Design the rear end frame of a servo motor, 600 a year. All stations run rearward from its joint with the motor body, which has a 120 mm bore and eight M5 bolts, 72.5 mm from the axis toward each side and 41 either side of centre, that reach 11.5 past the joint and are tightened to 4.5 N m. Seen from the rear, the body's end face has a 4.3 mm hole for a dowel, 30 mm left of the axis and 72 above it. A sliding ball bearing, 52 x 15, lies from 7 to 22 with a 3 mm spring space behind it, and carries 222 N. A resolver with a 52.4 mm flange seats at 31, and its lock nut ends at 65, where a cover closes the frame. Two cable receptacles stand on top at station 44: one 21 mm to the left with M4 holes in a 32 mm square, one 22 mm to the right with M3 holes in a 21 mm square. Power and signal leads must stay apart, the frame needs an earth point, and spray must stay out.

Two rooms back to back, one for the winding's leads and one for the resolver, suit a cored sand casting in A356. An 8 mm wall from 17 to 25 parts them and carries the bearing seat. Two separate 14 mm windows pass the power and signal leads, and an M5 thread in the same wall takes the earth.

The bearing must slide but not creep round, so its seat has a groove for an O-ring. Spigot and bearing seat are turned in one chucking, which keeps them true to each other.

The plate is only 8 mm thick. Six bosses behind it add 5 mm, so that the M5 bolts find full thread over their 11.5 mm. The upper two end in blind holes under the receptacle pad, 79 mm above the axis. The pad's flanks widen by 3.5 degrees toward the joint and leave about 2.5 mm beside those threads, which is little, so the bolts' torque must be kept.

The part in FreeCAD (millimetres):

```python
"""Rear shield.

z runs rearward from the joint with the motor body, y is up, and x is to the right as seen from the rear.
Sizes that end in _X count from the motor's mounting face instead, which lies 247 mm ahead of the joint (REAR_X).
"""

import FreeCAD as App
import Part
from FreeCAD import Vector
from math import atan2, cos, degrees, radians, sin, sqrt, tan

SPIGOT_PLAY = 0.04
BREAK = 0.5
GROOVE_W = 2.65
GROOVE_DEPTH = 1.5
CAST_R, CAST_STOCK, DRAFT, POCKET_DRAFT = 3, 2.5, 1, 2
PITCH = {3: 0.5, 4: 0.7, 5: 0.8, 8: 1.25}
PIN_D, PIN_GRIP, PIN_DRILL_D, PIN_MOUTH_D = 4, 0.03, 3.8, 4.8  # ISO 2338, pressed into reamed holes
DOWEL_SUNK = 4  # one dowel lets the joint with the motor body close one way only; two place the cover, which fits either way up
DOWEL_SEAT_DRILLED = DOWEL_SUNK + 1
BODY_W = 156
HOUSING_X, HOUSING_L = 57, 190
LOBE_R, LOBE_SIDE = 5.5, 41
LOBE_OUT = BODY_W / 2 - LOBE_R
FLANK_ANGLE, VALLEY_R = 24, 6
FLUTE_R, FLUTE_PITCH = 1.25, 29
BORE_D = 120
SPIGOT_D, SPIGOT_L, SPIGOT_GROOVE_AT = BORE_D - SPIGOT_PLAY, 7, 2
SHIELD_DOWEL_SPOT = (-30, 72)
TIE_D = 5
NOTCH_R = 6
M4_THREAD, M4_DRILLED = 10, 13
M3_THREAD, M3_DRILLED = 8, 10
REAR_X = HOUSING_X + HOUSING_L
REAR_PLATE_T = 8
REAR_L = 65
CROSS_W, ARM_W, CROSS_R, ARM_R, ROOT_R = 140, 86, 12, 1.5, 2
PAD_H, PAD_R = 79, 7
PAD_DRAFT = 3.5  # its flanks widen toward the plate, so that the two tie bolt threads under it have a wall of d / 2
WINDING_ROOM_D, RESOLVER_ROOM_D = 110, 112
LEAD_RAMP = 2  # a chamfer in the spigot's bore, where the brake's leads dive under it
WALL_X, WALL_T = 264, 8
HUB_X, HUB_D, HUB_BORE_D = 253, 66, 42
BOSS_END_X, BOSS_D = 281, 70
CREEP_RING_X = 261.5  # an O-ring keeps the floating bearing from creeping round
WINDOW_D, WINDOW_CIRCLE, WINDOW_ANGLES = 14, 90, (120, 60)  # power leads, signal leads
EARTH_D, EARTH_ANGLE, EARTH_SEAT_D, EARTH_SEAT_DEPTH = 5, 170, WINDOW_D, 1.5
TIE_BOSS_D, TIE_BOSS_L = 10, 5  # behind the plate, so that each tie bolt has over 2 d of thread
TIE_THREAD, TIE_DRILLED = 15, 18  # the two blind holes under the pad
WAY_DEPTH = 38  # from the pad into the resolver's room
COVER_SCREW_PITCH = (124, 54)
POWER_X = 291
POWER_Y = -21
POWER_HOLES = 32
POWER_WAY_D = 22
SIGNAL_X = 291
SIGNAL_Y = 22
SIGNAL_HOLES = 21
SIGNAL_WAY_D = 13
REAR_BEARING = (25, 52, 15, 33.6)
RESOLVER_X = 278
RESOLVER_D = 52.4
CLEAT_CIRCLE = 59
ORIGIN, Z_DIR = Vector(0, 0, 0), Vector(0, 0, 1)


def polar(radius, angle):
    return radius * cos(radians(angle)), radius * sin(radians(angle))


def turned(point, angle):
    c, s = polar(1, angle)
    return point[0] * c - point[1] * s, point[0] * s + point[1] * c


def ring_of(circle, count, start=0):
    return [polar(circle / 2, start + 360 * k / count) for k in range(count)]


def square_of(pitch):
    return ring_of(pitch * sqrt(2), 4, 45)


TIE_SPOTS = [turned((LOBE_OUT, side * LOBE_SIDE), 90 * k) for k in range(4) for side in (-1, 1)]
FLUTE_SPOTS = [turned((BODY_W / 2, side * FLUTE_PITCH / 2), 90 * k) for k in range(4) for side in (-1, 1)]
REAR_FLUTE_SPOTS = [(x, y) for x, y in FLUTE_SPOTS if y < LOBE_OUT]
CLEAT_SPOTS = ring_of(CLEAT_CIRCLE, 3, 90)
COVER_SPOTS = [(i * COVER_SCREW_PITCH[0] / 2, j * COVER_SCREW_PITCH[1] / 2) for i, j in ((1, 1), (-1, 1), (-1, -1), (1, -1))]
COVER_DOWEL_SPOTS = [turned(spot, 90) for spot in COVER_SPOTS[1::2]]
WINDOW_SPOTS = [polar(WINDOW_CIRCLE / 2, angle) for angle in WINDOW_ANGLES]
EARTH_SPOT = polar(WINDOW_CIRCLE / 2, EARTH_ANGLE)
EARTH_X = WALL_X + WALL_T - EARTH_SEAT_DEPTH


def rounded_outline(corners):
    """A closed wire through corners (x, y, radius)."""
    points = [Vector(x, y, 0) for x, y, _ in corners]
    bends = []
    for k, corner in enumerate(points):
        radius = corners[k][2]
        before = (points[k - 1] - corner).normalize()
        after = (points[(k + 1) % len(points)] - corner).normalize()
        half = before.getAngle(after) / 2
        reach = radius / tan(half)
        middle = corner + (before + after).normalize() * (radius / sin(half) - radius)
        bends.append((corner + before * reach, middle, corner + after * reach))
    edges = []
    for k, (start, middle, end) in enumerate(bends):
        if corners[k][2] > 0:
            edges.append(Part.Arc(start, middle, end).toShape())
        edges.append(Part.LineSegment(end, bends[(k + 1) % len(bends)][0]).toShape())
    return Part.Wire(edges)


def half_section(points):
    """The face through (radius, z) that is revolved about z."""
    corners = [Vector(radius, 0, z) for radius, z in points]
    return Part.Face(Part.makePolygon(corners + corners[:1]))


def placed(shape, place, spots):
    """Copies of the shape at those spots of a place."""
    return [shape.transformed((place * App.Placement(Vector(x, y, 0), App.Rotation())).toMatrix()) for x, y in spots]


def blind_holes(place, spots, d, thread, drilled):
    """Tapped blind holes into the face at that place: thread, core hole and drill point."""
    core = (d - PITCH[d]) / 2
    section = half_section([(0, 0), (d / 2, 0), (d / 2, -thread), (core, -thread), (core, -drilled), (0, -drilled - core * tan(radians(20)))])
    return placed(section.revolve(ORIGIN, Z_DIR, 360), place, spots)


def dowel_holes(place, spots):
    """Reamed blind holes into the face at that place, with a lead-in, that hold a dowel."""
    r, mouth = (PIN_D - PIN_GRIP) / 2, PIN_MOUTH_D / 2
    wall = [(r, -DOWEL_SUNK), (PIN_DRILL_D / 2, -DOWEL_SUNK), (PIN_DRILL_D / 2, -DOWEL_SEAT_DRILLED)]
    section = half_section([(0, 0), (mouth, 0), (r, r - mouth), *wall, (0, wall[-1][1] - wall[-1][0] * tan(radians(20)))])
    return placed(section.revolve(ORIGIN, Z_DIR, 360), place, spots)


def flip(spots):
    """Places as seen on a plane that looks toward -z."""
    return [(x, -y) for x, y in spots]


def facing_front(z):
    """The place at z that looks toward -z; its y is the piece's -y."""
    return App.Placement(Vector(0, 0, z), App.Rotation(Vector(1, 0, 0), 180))


def facing_rear(z):
    """The place at z that looks toward +z."""
    return App.Placement(Vector(0, 0, z), App.Rotation())


def seam_outward(shape, x, y, z=0):
    """The round shape moved to that point, with its seam on the side away from the piece's axis."""
    return shape.rotated(ORIGIN, Z_DIR, degrees(atan2(y, x))).translated(Vector(x, y, z))


def body_corners():
    """The housing's outline: four faces, each between two lobes, and four V-shaped corners."""
    edge = LOBE_SIDE + LOBE_R * tan(radians(45 - FLANK_ANGLE / 2))
    slope = tan(radians(FLANK_ANGLE))
    valley = (edge + slope * BODY_W / 2) / (1 + slope)
    quarter = [(BODY_W / 2, edge, LOBE_R), (valley, valley, VALLEY_R), (edge, BODY_W / 2, LOBE_R)]
    return [(*turned(c, 90 * k), c[2]) for k in range(4) for c in quarter]


def rear_plate_corners():
    """The same, with the top face raised to the connector pad."""
    lift = PAD_H - BODY_W / 2
    shift = lift * tan(radians(FLANK_ANGLE))
    return [(x - shift * x / abs(x), PAD_H, r) if y > BODY_W / 2 - 0.01 else (x, y, r) for x, y, r in body_corners()]


def cross_corners(grow):
    """The outline of the rear shield and its cover."""
    out, side = CROSS_W / 2 + grow, ARM_W / 2 + grow
    quarter = [(out, side, ARM_R + grow), (side, side, CROSS_R - grow), (side, out, ARM_R + grow)]
    return [(*turned(c, 90 * k), c[2]) for k in range(4) for c in quarter]


def rear_corners(ahead):
    """The rear shield as cast, that far ahead of its end: the cross, with the pad for its upper arm."""
    grow, flare = (ahead * tan(radians(angle)) for angle in (DRAFT, PAD_DRAFT))
    cross, side = cross_corners(grow), ARM_W / 2 + flare
    flank = [(side, ARM_W / 2 + grow, CROSS_R - grow), (side, PAD_H + grow + CAST_STOCK, PAD_R + flare)]
    return [cross[0], *flank, *[(-x, y, r) for x, y, r in flank[::-1]], *cross[5:]]


def spigot_section(way):
    """A shield's spigot with its O-ring groove, as (radius, z) from the joint face to the tip."""
    r = SPIGOT_D / 2
    floor, far = BORE_D / 2 - GROOVE_DEPTH, SPIGOT_GROOVE_AT + GROOVE_W
    points = [(r, 0), (r, SPIGOT_GROOVE_AT), (floor, SPIGOT_GROOVE_AT), (floor, far), (r, far), (r, SPIGOT_L - BREAK), (r - BREAK, SPIGOT_L)]
    return [(radius, way * z) for radius, z in points]


def rear_block(plate_corners):
    """The rear shield's plate and the cross behind it, fluted behind the tie bolts' bosses, with the pad as cast."""
    length = REAR_L - REAR_PLATE_T
    outlines = [rounded_outline(rear_corners(ahead)).translated(Vector(0, 0, REAR_L - ahead)) for ahead in (length, 0)]
    block = Part.makeCylinder(BODY_W, REAR_PLATE_T).fuse(Part.makeLoft(outlines, True, True))
    roots = [e for e in block.Edges if abs(e.CenterOfMass.z - REAR_PLATE_T) < 0.01 and e.BoundBox.XMax < BODY_W - 1]
    block = block.makeFillet(ROOT_R, roots)
    height = REAR_PLATE_T + ROOT_R
    plate = Part.Face(rounded_outline(plate_corners)).extrude(Vector(0, 0, height))
    block = block.cut(Part.makeCylinder(BODY_W + 1, height).cut(plate))
    spots = [(x, y) for x, y in TIE_SPOTS if y < LOBE_OUT - 1]
    tie_boss = Part.makeCone(TIE_BOSS_D / 2, TIE_BOSS_D / 2 - TIE_BOSS_L * tan(radians(POCKET_DRAFT)), TIE_BOSS_L)
    tie_boss = tie_boss.rotated(ORIGIN, Z_DIR, 180)  # its seam ends up inside the cross
    notch = Part.makeCone(NOTCH_R, NOTCH_R + length * tan(radians(DRAFT)), length)
    block = block.fuse([seam_outward(tie_boss, x, y, REAR_PLATE_T) for x, y in spots])
    block = block.cut([seam_outward(notch, x, y, REAR_PLATE_T + TIE_BOSS_L) for x, y in spots])
    return block.removeSplitter()


def ring_room(hub_d, room_d, hub_end, mouth, floor):
    """The section of a cast room round a hub, drafted and rounded at its floor."""
    lean = tan(radians(POCKET_DRAFT))
    corners = [(0, hub_end, 0), (hub_d / 2, hub_end, 0), (hub_d / 2 + abs(floor - hub_end) * lean, floor, CAST_R),
               (room_d / 2 - abs(floor - mouth) * lean, floor, CAST_R), (room_d / 2, mouth, 0), (0, mouth, 0)]
    return Part.Face(rounded_outline(corners).rotated(ORIGIN, Vector(1, 0, 0), 90))


wall, hub, boss = WALL_X - REAR_X, HUB_X - REAR_X, BOSS_END_X - REAR_X
seat, resolver = REAR_BEARING[1] / 2, RESOLVER_X - REAR_X
# The pad's x counts from the motor's mounting face, its y is the side
pad = App.Placement(Vector(0, PAD_H, -REAR_X), App.Rotation(Vector(0, 0, 1), Vector(1, 0, 0), Vector(0, 1, 0), "ZXY"))

shield = rear_block(rear_plate_corners())
shield = shield.cut(Part.makeBox(2 * BODY_W, BODY_W, REAR_L + 2, Vector(-BODY_W, PAD_H, -1)))
flute = Part.makeCylinder(FLUTE_R, REAR_PLATE_T)
shield = shield.cut([seam_outward(flute, x, y) for x, y in REAR_FLUTE_SPOTS])
spigot = half_section([(0, 0), *spigot_section(-1), (0, -SPIGOT_L)]).revolve(ORIGIN, Z_DIR, 360)
shield = shield.fuse(spigot).removeSplitter()

# Rooms for the winding's leads and for the resolver
shield = shield.cut(ring_room(HUB_D, WINDING_ROOM_D, hub, -SPIGOT_L, wall).revolve(ORIGIN, Z_DIR, 360))
shield = shield.cut(Part.makeCone(WINDING_ROOM_D / 2 + LEAD_RAMP, WINDING_ROOM_D / 2 - LEAD_RAMP, 2 * LEAD_RAMP, Vector(0, 0, -SPIGOT_L)))
shield = shield.cut(ring_room(BOSS_D, RESOLVER_ROOM_D, boss, REAR_L, wall + WALL_T).revolve(ORIGIN, Z_DIR, 360))

# Seats of the floating bearing and the resolver
seats = half_section([(0, hub), (seat + BREAK, hub), (seat, hub + BREAK), (seat, wall + WALL_T), (HUB_BORE_D / 2, wall + WALL_T), (HUB_BORE_D / 2, resolver),
                      (RESOLVER_D / 2, resolver), (RESOLVER_D / 2, boss - BREAK), (RESOLVER_D / 2 + BREAK, boss), (0, boss)])
shield = shield.cut(seats.revolve(ORIGIN, Z_DIR, 360))
shield = shield.cut(Part.makeCylinder(seat + GROOVE_DEPTH, GROOVE_W, Vector(0, 0, CREEP_RING_X - REAR_X - GROOVE_W / 2)))
shield = shield.cut(blind_holes(facing_rear(boss), CLEAT_SPOTS, 3, M3_THREAD, M3_DRILLED))

# Windows for the leads, and the earth point
windows = [Part.makeCylinder(WINDOW_D / 2, boss - hub, Vector(x, y, hub)) for x, y in WINDOW_SPOTS]
shield = shield.cut(windows + [Part.makeCylinder(EARTH_D / 2, boss - hub, Vector(*EARTH_SPOT, hub))])
shield = shield.cut(Part.makeCylinder(EARTH_SEAT_D / 2, CAST_R, Vector(*EARTH_SPOT, EARTH_X - REAR_X)))

# Threads for the tie bolts and the cover
shield = shield.cut(blind_holes(facing_front(0), flip(TIE_SPOTS), TIE_D, TIE_THREAD, TIE_DRILLED))
shield = shield.cut(blind_holes(facing_rear(REAR_L), COVER_SPOTS, 4, M4_THREAD, M4_DRILLED))
shield = shield.cut(dowel_holes(facing_front(0), flip([SHIELD_DOWEL_SPOT])) + dowel_holes(facing_rear(REAR_L), COVER_DOWEL_SPOTS))

# Ways and threads under the connectors
for x, y, way_d, pitch, screw in ((POWER_X, POWER_Y, POWER_WAY_D, POWER_HOLES, (4, M4_THREAD, M4_DRILLED)),
                                  (SIGNAL_X, SIGNAL_Y, SIGNAL_WAY_D, SIGNAL_HOLES, (3, M3_THREAD, M3_DRILLED))):
    shield = shield.cut(Part.makeCylinder(way_d / 2, WAY_DEPTH, Vector(y, PAD_H, x - REAR_X), Vector(0, -1, 0)))
    shield = shield.cut(blind_holes(pad, [(x + i, y + j) for i, j in square_of(pitch)], *screw))

result = shield.removeSplitter()
Part.show(result)
```
